- Forms the recess that a 17 mm thick door shuts into, with 14 mm behind the door for gasket, hinges and catch. In mm: x from the chamber's centre, y back from the cabinet front, z from the bench.
- Hood: lower edge z 15; left wall's inner face x -141.8; front skin's back face y 1.2, its opening ending at x 146 and z 385. The door swings out to the left.
- Gasket presses along a 210 x 344 line, corner radius 36, centred at z 199.
- Chamber behind: mouth 194 x 328, corner radius 28, centred at z 198, sealed by a foam ring against this part's back.
- Hinge fixings, M3: x -130, z 65, 85, 310 and 330. The open door's edge meets its stops 15 mm from the hinge pin, so forcing it with 30 N at the handle, 276 mm from the pin, pulls 30 x 276 / 15 = 552 N sideways on them.
- Catch strike, M3: x 133, z 186 and 208.
- Door switch, M8: x 133, z 373.
- Solvent vapour. 200 a year.

Door and gap together need 17 + 14 = 31 mm, so the flat face stands 31 mm behind the cabinet front. It is 1.2 mm DC01, laser cut, folded and powder coated with the welded hood.

The lintel and the right jamb are folded forward from the same sheet and reach the back of the front skin, so they close the recess on two sides. The left edge has no fold, because the door swings out there.

The opening repeats the chamber's mouth, 194 x 328 mm with 28 mm corners. The gasket's line then runs 7 to 9 mm outside the edge, on flat metal all round, and the foam ring has the same flat behind it.

Forcing the door puts 552 / 4 = about 140 N of shear on each hinge screw. The sheet alone would give an M3 screw little more than two turns, so 4.2 mm holes take pressed-in nuts for hinges and strike. The switch has an 8.2 mm hole.

The model, in build123d:

```python
"""Door frame."""

from build123d import *

CUT, KEEP = Mode.SUBTRACT, Mode.INTERSECT
UP, DOWN, FORE, AFT, PORT, STAR = (0, 0, 1), (0, 0, -1), (0, -1, 0), (0, 1, 0), (-1, 0, 0), (1, 0, 0)
T, BASE_T = 1.2, 2  # sheet; the inside radius of a bend is one thickness
LEFT, JAMB, SPLIT, RIGHT = -143, 146, 189, 397
SILL, LINTEL, TOP, REAR = 15, 385, 570, 399
DECK, LIP = SILL + BASE_T, 20
CONSOLE_X = (SPLIT + RIGHT) / 2
DOOR_T = 17
DOOR_GAP = 14
DOOR_PLAY = 2
FRAME_Y, DOOR_Z = DOOR_T + DOOR_GAP, (SILL + LINTEL - DOOR_PLAY) / 2
MOUTH, MOUTH_Z = (194, 328, 28), 198
GASKET = (210, 344, 36)
HINGE_X = LEFT
HINGE_Y = DOOR_T + DOOR_GAP / 2
HINGE_ZS = (75, 320)
LEAF_T = 2
LEAF_HOLES = [(13, -10), (13, 10)]
CATCH_X = 133
CATCH_Z = 197
CATCH_PITCH = 51
STRIKE_PITCH = 22
CATCH_BASE = 1.8
STRIKE = (34, 9, 2.5)
LINER_X = 99
FLOOR = 29
ROOF = 524
DUCT_Y = 350
FAN_Z = 80
FAN_PITCH = 71.5
FAN_T = 25
VANE_T = 10
FAN_HOLES = [(x, y) for x in (-FAN_PITCH / 2, FAN_PITCH / 2) for y in (-FAN_PITCH / 2, FAN_PITCH / 2)]
TRAVEL = 200
TRAY_END = 245
CHAIN_R = 28
CHAIN_X = -15
SHELF_Z = FLOOR + T + 2 * CHAIN_R
MANIFOLD = (136, 136, 16)
MANIFOLD_Z = 465
CARRIAGE_Z = MANIFOLD_Z + MANIFOLD[2]
CARRIAGE_T = 8
LIFT_PLATE = (136, 50, 10)
STROKE = 145
BUSH_L = 45
BUSH_FLANGE = 5
RUN = STROKE + 4
BUSH_Z = CARRIAGE_Z + CARRIAGE_T + BUSH_FLANGE / 2 - BUSH_L / 2
FOOT_Z = BUSH_Z - RUN - LIFT_PLATE[2]
HATCH, HATCH_Z, HATCH_LAP = (110, 90, 5), FOOT_Z - 55, 16
RELAY_AT = (355, 230, DECK)
SAFETY_AT = (362, 305, DECK)
RELAY_HOLES = [(0, -24), (0, 24)]


def seat(x, y, z, way):
    """A place on a face, with z along the way that a screw's head points."""
    return Plane((x, y, z), z_dir=way).location


def behind(places, grip):
    return [p * Location((0, 0, -grip), (180, 0, 0)) for p in places]


def over(origin, points, z=0, way=UP):
    return [seat(origin[0] + x, origin[1] + y, origin[2] + z, way) for x, y in points]


def wall(y, x=0, z=0):
    return Plane.XZ.offset(-y).shift_origin((x, y, z))


SWITCH_AT = seat(CATCH_X, FRAME_Y, LINTEL - 12, FORE)
CATCH_AT = Plane((CATCH_X, DOOR_T, CATCH_Z), x_dir=UP, z_dir=AFT).location
STRIKE_AT = Plane((CATCH_X, FRAME_Y, CATCH_Z), x_dir=UP, z_dir=FORE).location
HINGES = [Pos(HINGE_X, HINGE_Y, z) for z in HINGE_ZS]
CHAIN_ENDS = [Pos(CHAIN_X, TRAY_END + 14, SHELF_Z), Pos(CHAIN_X, TRAY_END + 14 - TRAVEL / 2, FLOOR + T)]
MAINS_AT = Location((345, REAR + T, 90), (-90, 0, 0))
EARTHS = {"Base": seat(330, 320, SILL, UP), "Divider": seat(SPLIT - T, 355, 120, STAR), "Console rib": seat(SPLIT, 17, 70, STAR),
          "Rear panel": seat(300, REAR + T, 60, FORE)}
FEET = [seat(x, y, SILL, DOWN) for x in (LEFT + 70, RIGHT - 70) for y in (60, 360)]
LEFT_SCREWS, RIGHT_SCREWS = ([seat(x, y, SILL + 13, way) for y in (70, 360)] for x, way in ((LEFT, PORT), (RIGHT, STAR)))
DIVIDER_SCREWS = [seat(SPLIT - 12, y, SILL, DOWN) for y in (70, 360)]
RIB_SCREWS = [seat(SPLIT + T, y, z, STAR) for y, z in ((17, 100), (17, 340), (280, TOP - 16))]
REAR_SEATS = {name: [seat(x, REAR + T, z, AFT) for x in xs for z in zs] for name, xs, zs in (
    ("Hood side", [LEFT + 12], (70, 300, 530)), ("Divider", [SPLIT - 12], (70, 300, 530)), ("Console side", [RIGHT - 12], (70, 300, 530)),
    ("Hood skin", [0], [TOP - 12]), ("Console skin", [CONSOLE_X], [TOP - 12]), ("Base", (-70, CONSOLE_X), [SILL + 13]))}
ROOF_SEATS = [[seat(s * (LINER_X + T), y, ROOF + 10, (s, 0, 0)) for y in (60, 195)] for s in (-1, 1)]
ROOF_SCREWS = sum(ROOF_SEATS, [])
FAN_SCREWS = [seat(x, DUCT_Y + T + VANE_T + FAN_T + BASE_T, FAN_Z + z, AFT) for x, z in FAN_HOLES]
FRAME_HINGE_SCREWS = [p * seat(x, DOOR_GAP / 2 - LEAF_T, z, FORE) for p in HINGES for x, z in LEAF_HOLES]
DOOR_HINGE_SCREWS = [p * seat(x, LEAF_T - DOOR_GAP / 2, z, AFT) for p in HINGES for x, z in LEAF_HOLES]
STRIKE_SCREWS = [STRIKE_AT * Pos(s * STRIKE_PITCH / 2, 0, STRIKE[2]) for s in (-1, 1)]
CATCH_SCREWS = [CATCH_AT * Pos(s * CATCH_PITCH / 2, 0, CATCH_BASE) for s in (-1, 1)]
MIRROR_SCREWS = [seat(s * GASKET[0] / 2, DOOR_T + T, DOOR_Z + z, AFT) for s in (-1, 1) for z in (-110, 0, 110)]
MAINS_SCREWS = [MAINS_AT * Pos(x, 0, 3) for x in (-20, 20)]
RELAY_SCREWS = over(RELAY_AT, RELAY_HOLES, 4) + over(SAFETY_AT, RELAY_HOLES, 4)
HATCH_SCREWS = [seat(s * (HATCH[0] + HATCH_LAP) / 2, REAR + 2 * T, HATCH_Z, AFT) for s in (-1, 1)]
M4_NUTS = {name: behind(places, T + (BASE_T if name == "Base" else T)) for name, places in REAR_SEATS.items()}
M4_NUTS["Base"] += behind(FEET, BASE_T) + behind(LEFT_SCREWS + RIGHT_SCREWS, T + BASE_T) + behind(RELAY_SCREWS, 4 + BASE_T)
M4_NUTS["Divider"] += behind(DIVIDER_SCREWS, BASE_T + T) + behind(RIB_SCREWS, 2 * T)
M4_NUTS["Liner roof"] = behind(ROOF_SCREWS, 2 * T)
M4_NUTS["Liner floor"] = behind(FAN_SCREWS, BASE_T + FAN_T + VANE_T + T)
M3_NUTS = {"Door frame": behind(FRAME_HINGE_SCREWS, LEAF_T + T) + behind(STRIKE_SCREWS, STRIKE[2] + T),
           "Door panel": behind(DOOR_HINGE_SCREWS, LEAF_T + T) + behind(CATCH_SCREWS, CATCH_BASE + T) + behind(MIRROR_SCREWS, 2 * T),
           "Rear panel": behind(MAINS_SCREWS, 3 + T) + behind(HATCH_SCREWS, 2 * T), "Tray end": behind(CHAIN_ENDS[:1], BASE_T)}


def holes(places, d, reach=5):
    with Locations(*places):
        Cylinder(d / 2, 2 * reach, mode=CUT)


def nut_holes(name):
    for table, d in ((M4_NUTS, 5.4), (M3_NUTS, 4.2)):
        if name in table:
            holes(table[name], d)
    if name in EARTHS:
        holes([EARTHS[name]], 4)


def slab(xs, ys, zs, mode=Mode.ADD):
    with Locations((xs[0], ys[0], zs[0])):
        Box(xs[1] - xs[0], ys[1] - ys[0], zs[1] - zs[0], align=Align.MIN, mode=mode)


def rounded(plane, size, depth, grow=0, mode=Mode.ADD):
    """A rectangle (width, height, corner radius), grown all round, extruded to the back of its plane."""
    with BuildSketch(plane) as section:
        RectangleRounded(size[0] + 2 * grow, size[1] + 2 * grow, size[2] + grow)
    extrude(section.sketch, -depth, mode=mode)


def flange(start, end, inward, up, height=LIP, t=T, ears=0):
    """A square bend and its leg; start and end lie on the outside corner, and the leg runs past them by its ears."""
    run = Vector(end) - Vector(start)
    plane = Plane(start, x_dir=inward, z_dir=Vector(inward).cross(Vector(up)))
    with BuildSketch(plane) as bend:
        with Locations((2 * t, 2 * t)):
            Circle(2 * t)
            Circle(t, mode=CUT)
        Rectangle(2 * t, 2 * t, align=Align.MIN, mode=KEEP)
    extrude(bend.sketch, run.length, dir=run)
    with BuildSketch(Plane(Vector(start) - run.normalized() * ears, x_dir=inward, z_dir=plane.z_dir)) as leg:
        with Locations((0, 2 * t)):
            Rectangle(t, height - 2 * t, align=Align.MIN)
    extrude(leg.sketch, run.length + 2 * ears, dir=run)


with BuildPart() as frame:
    slab((LEFT + T, JAMB - T), (FRAME_Y, FRAME_Y + T), (SILL, LINTEL - T))
    flange((LEFT + T, FRAME_Y + T, LINTEL + T), (JAMB - T, FRAME_Y + T, LINTEL + T), DOWN, FORE, FRAME_Y)
    flange((JAMB + T, FRAME_Y + T, SILL), (JAMB + T, FRAME_Y + T, LINTEL - T), PORT, FORE, FRAME_Y)
    rounded(wall(FRAME_Y, 0, MOUTH_Z), MOUTH, T, mode=CUT)
    nut_holes("Door frame")
    holes([SWITCH_AT], 8.2)

result = frame.part
```
